Our rotor has to be balanced after its magnets are glued and banded, and nobody may drill into the magnets or the core. Give it metal at both ends that can be drilled away, 16,000 pieces a year.

The shaft is 22 h6 there. Measured rearward from the face of its 26 mm collar, the magnet core must start at 4 mm and ends at 44 mm. The ground seat runs on to 49 mm. The magnets lie on flats 18.6 mm from the axis, and nothing may reach out to them. Steel at the core's ends would draw off some of their field.

The rotor turns at 3,000 rpm and can warm by 110 K. The piece must not come loose then, because the front one also sets the core's place.

The ring must be heavy, easy to drill and non-magnetic, which is brass. C360 also turns quickly from bar.

It is 4 mm thick, because at the front it fills the space between collar and core. At the rear the same ring ends 1 mm before the seat does. The outside diameter is 34 mm, which leaves 1.6 mm to the plane of the magnets' flats and, at the rear, 6 mm of radial width for drilling. At the front the 26 mm collar covers the inner 2 mm of the ring's face, so only the outer 4 mm can be drilled from that side.

The bore is 21.95 JS7. On a 22 h6 shaft, the loosest pair still has 0.026 mm of interference. Brass grows more than steel, and 110 K takes away about 8e-6 × 22 × 110 = 0.019 mm, so the ring stays tight. Chamfers of 0.4 mm on all edges help to start it on the shaft.

The model, in CadQuery:

```python
"""Balance ring."""

import cadquery as cq

PACK_D = 22
RING_D, RING_T, RING_FIT, RING_CHAMFER = 34, 4, 0.05, 0.4  # drilled as needed to balance the rotor

ring = (
    cq.Workplane("XY")
    .circle(RING_D / 2)
    .circle((PACK_D - RING_FIT) / 2)
    .extrude(RING_T)
    .edges("%CIRCLE")
    .chamfer(RING_CHAMFER)
)

result = ring
```
